- Brings the drive into the swinging arm of a robot's side brush, along the arm's own pivot.
- Datum: underside of the arm's cover, heights upward.
- Cover: 6.7 mm hole, 0 to 1.5.
- Gear space: 1.5 to 7. An idler in PA6, module 0.8, 14 teeth, no shift, stands 12 mm away with teeth from 1.6 to 6.6.
- Hollow pivot above: about 8.5 mm bore from 7 to 13.2, then a bearing bore of 6.2 to 6.3 mm up to 17.
- Driving wheel, PA6: lies from 17.3 up. Seat 6.1 mm round with flats 4.5 mm apart, 2.4 deep, then a 2.3 mm hole through 1.1 mm.
- Torque: 0.032 N m rated, 0.16 N m peak, at about 290 rpm.
- Chassis floor: closed under the pivot, its top 0.3 mm below the datum.
- Hair and damp below the cover.
- 60,000 a year.

Gear and shaft are one piece, because the pivot leaves no room for a joint between them. Acetal slides well in the bearing bore and against the PA6 idler. It is injection moulded.

Sixteen teeth of module 0.8 fit the 12 mm centre distance: 0.8 × (16 + 14) / 2. They are 5.3 mm long and cover the idler's full width.

Their upper face stands 0.1 mm under the roof of the gear space, which keeps the pinion from rising. Above them a 6.8 mm neck passes the wide bore up to the bearing. The journal is 6 mm. Its end has flats 4.4 mm apart for the driving wheel. At 0.16 N m they see about 24 MPa at their edges, which acetal takes.

A screw from above clamps the wheel and holds the pinion up. A 3.8 mm core from below leaves about 1.5 mm of wall in the neck, so it does not sink. The gate is on the lower hub's end. Its vestige must stay under 0.3 mm: the end stands 0.4 mm above the chassis floor, and the pinion can sink by 0.1 mm.

The part in build123d (millimetres):

```python
"""Pivot pinion. z counts from the ground under the robot; the brief's datum, the underside of the arm's cover, is at BRUSH_ARM_Z = 18.3."""

import math
from build123d import *

WALL = 2
DRAFT = 0.6
PILOT = {2: 1.6, 2.5: 2.0, 3: 2.4}  # cored holes for thread-forming screws
PIN_D = 2
PIVOT_PINION = (0.8, 16, 0)
BRUSH_ARM_Z = 18.3
BRUSH_ARM_RIM = 19.8
BRUSH_ARM_TOP = 27.3
SHAFT_D = 6
SQUARE = 4.4
BRUSH_CASE_Z = 31.5
BRUSH_BUSH_TOP = 35.5


def around(angle, r, centre=(0, 0)):
    """The point r from centre, angle counted from +x."""
    return centre[0] + r * math.cos(math.radians(angle)), centre[1] + r * math.sin(math.radians(angle))


def rect(x0, x1, y0, y1, r=0):
    with BuildSketch() as outline:
        with Locations(((x0 + x1) / 2, (y0 + y1) / 2)):
            RectangleRounded(abs(x1 - x0), abs(y1 - y0), r) if r else Rectangle(abs(x1 - x0), abs(y1 - y0))
    return outline.sketch


def discs(d, *points):
    with BuildSketch() as outline:
        with Locations(*(points or [(0, 0)])):
            Circle(d / 2)
    return outline.sketch


def flats(d, across):
    """A round section with two flats."""
    return discs(d) & rect(-d, d, -across / 2, across / 2)


def teeth(module, count, shift=0.0):
    """A 20 degree involute gear, one tooth on +x, thinned for 0.16 modules of backlash a pair."""
    pitch = module * count / 2
    base, root, tip = pitch * math.cos(math.radians(20)), pitch - module * (1.25 - shift), pitch + module * (1 + shift)
    involute = lambda r: math.tan(a := math.acos(min(base / r, 1))) - a
    half = lambda r: math.degrees((math.pi / 2 + 2 * shift * math.tan(math.radians(20)) - 0.08) / count + involute(pitch) - involute(r))
    low = base if base > root + 0.1 * module else root
    flank = lambda side: Edge.make_three_point_arc(*[around(side * half(r), r) for r in (low, (low + tip) / 2, tip)])
    tooth = [flank(-1), Edge.make_line(around(-half(tip), tip), around(half(tip), tip)), flank(1), Edge.make_line(around(half(low), root), around(360 / count - half(low), root))]
    if low > root:
        tooth += [Edge.make_line(around(side * half(low), root), around(side * half(low), low)) for side in (-1, 1)]
    face = Face(Wire.combine([edge.rotate(Axis.Z, 360 * k / count) for k in range(count) for edge in tooth])[0])
    return Sketch([face if face.normal_at().Z > 0 else -face])


def edges_at(edges, z):
    return edges.filter_by_position(Axis.Z, z - 0.01, z + 0.01)


def prism(outline, z0, z1, draft=None, r=0):
    """The outline drawn from z0 to z1 and narrowing on the way; steps up to 3 high stay square. r rounds the edges at z1."""
    draft, solids = (DRAFT if abs(z1 - z0) > 3.001 else 0) if draft is None else draft, []
    for face in outline.faces():
        solid = Solid.extrude(face.moved(Location((0, 0, z0))), (0, 0, z1 - z0))
        sides = [f for f in solid.faces() if abs(f.normal_at().Z) < 0.01]
        solids.append(solid.draft(sides, Plane((0, 0, z0), z_dir=(0, 0, z1 - z0)), draft) if draft else solid)
    return [solid.fillet(r, edges_at(solid.edges(), z1)) if r else solid for solid in solids]


def pad(outline, z0, z1, draft=None, on=Plane.XY, mode=Mode.ADD, r=0):
    add([solid.moved(on.location) for solid in prism(outline, z0, z1, draft, r)], mode=mode)


def pocket(outline, z0, z1, draft=None, on=Plane.XY, r=0):
    """Its mouth is at z0, its floor at z1."""
    pad(outline, z0, z1, draft, on, Mode.SUBTRACT, r)


def holes(points, d, z0, z1, on=Plane.XY):
    pocket(discs(d, *points), z0, z1, 0, on)


def spun(profile, arc=360, start=0):
    """The profile (r, z) turned about z."""
    return Solid.revolve(Face(Wire.make_polygon([(*around(start, r), z) for r, z in profile])), arc, Axis.Z)


def turned(profile, points=((0, 0),), mode=Mode.ADD, on=Plane.XY):
    solid = spun(profile)
    add([solid.moved(on.location * Location((*p, 0))) for p in points], mode=mode)


def bores(points, d, z0, z1, lead=0.3, on=Plane.XY):
    """Holes from their mouth at z0 to z1, with a lead-in."""
    step = math.copysign(lead, z1 - z0)
    turned([(0, z0), (d / 2 + lead, z0), (d / 2, z0 + step), (d / 2, z1), (0, z1)], points, Mode.SUBTRACT, on)


def gear(*rims, hub=None, bore=PIN_D + 0.1):
    """Toothed rims (gear, z0, z1) on a hub (diameter, z0, z1); wide rims are dished to a web."""
    for spec, z0, z1 in rims:
        pad(teeth(*spec), z0, z1, 0)
        inside = spec[0] * (spec[1] - 2.5) - 3.4
        if inside > 17 and z1 - z0 > 3.2:
            for face, floor in (z0, (z0 + z1) / 2 - 1.1), (z1, (z0 + z1) / 2 + 1.1):
                pocket(discs(inside) - discs(12.4), face, floor)
    if hub:
        pad(discs(hub[0]), *hub[1:], 0)
    if bore:
        holes([(0, 0)], bore, -50, 50)


BRUSH_TEETH = BRUSH_ARM_RIM + 0.1, BRUSH_ARM_TOP - WALL - 0.4

top = BRUSH_BUSH_TOP + 0.1
with BuildPart() as pinion:
    gear((PIVOT_PINION, BRUSH_TEETH[0], BRUSH_TEETH[1] + 0.3), hub=(SHAFT_D + 0.5, BRUSH_ARM_Z + 0.1, BRUSH_TEETH[0]), bore=None)
    pad(discs(SHAFT_D + 0.8), BRUSH_TEETH[1], BRUSH_CASE_Z - 0.3)
    pad(discs(SHAFT_D), BRUSH_CASE_Z - 0.3, top, 0)
    pad(flats(SHAFT_D, SQUARE), top, top + 2.4)
    pocket(discs(3.8), BRUSH_ARM_Z, BRUSH_CASE_Z - 1)
    bores([(0, 0)], PILOT[2], top + 2.4, BRUSH_CASE_Z - 1)

result = pinion.part
```
